Please size the magnetic core of a 1250/5 A current transformer for 24 kV switchgear. Its primary is a single straight copper rod, 32 mm in diameter; take the rod's axis and mid-length as datum.

The secondary has 250 turns and builds up 5 mm on every face of the core. Everything is then cast in resin. Keep at least 15 mm of resin between winding and primary. Besides the rod, the primary has two flat bars square to it, whose inner faces lie 47.5 mm either side of the datum. Across the rod, the resin body is 162 mm wide; leave at least 7 mm of resin outside the winding.

At a fault of 25 kA, 50 Hz, the secondary delivers 100 A into a loop of 0.8 Ω, its own resistance included. The core must not saturate on that symmetrical current. Three go into each cabinet, 1,800 a year.

The fault asks for 100 A × 0.8 Ω = 80 V from 250 turns at 50 Hz. At 1.6 T and 95% steel, that takes 80 / (4.44 × 50 × 250 × 1.6 × 0.95) = 950 mm² of core.

I choose a closed ring, 90 mm inside, 136 mm outside and 50 mm wide. Its section is 23 × 50 = 1,150 mm², good for about 97 V.

The ring is wound from grain-oriented strip, so the flux follows the rolling direction all the way round and meets no air gap. Resin bonds the turns, so the core keeps its shape while it is wound and cast.

With the winding on, 24 mm of resin remain to the rod and 17.5 mm to the flat bars. Outside, 8 mm remain to the body's surface. The width is the tight direction: 55 mm would leave just the 15 mm minimum to the bars, so the section grows radially instead.

CAD program (build123d, mm):

```python
"""Transformer core."""

from functools import cache
from build123d import *

CT_CORE = (45, 68, 50)


def both(size):
    return (-size, size)


def outline(*corners):
    """A face through corners (u, v), or (u, v, radius) where they are rounded."""
    with BuildSketch() as face:
        with BuildLine():
            Polyline(*[corner[:2] for corner in corners], close=True)
        make_face()
        for u, v, radius in (corner for corner in corners if len(corner) == 3 and corner[2]):
            fillet(face.vertices().sort_by_distance((u, v, 0))[0], radius)
    return face.sketch


def rect(us, vs, radius=0):
    return outline((us[0], vs[0], radius), (us[1], vs[0], radius), (us[1], vs[1], radius), (us[0], vs[1], radius))


def grown(span, by):
    return (span[0] - by, span[1] + by)


def core_ring(build=0, mode=Mode.ADD):
    revolve(Plane.XZ * rect(grown(CT_CORE[:2], build), both(CT_CORE[2] / 2 + build), build), Axis.Z, mode=mode)


@cache
def make_transformer_core():
    with BuildPart() as core:
        core_ring()
    return core.part


result = make_transformer_core()
```
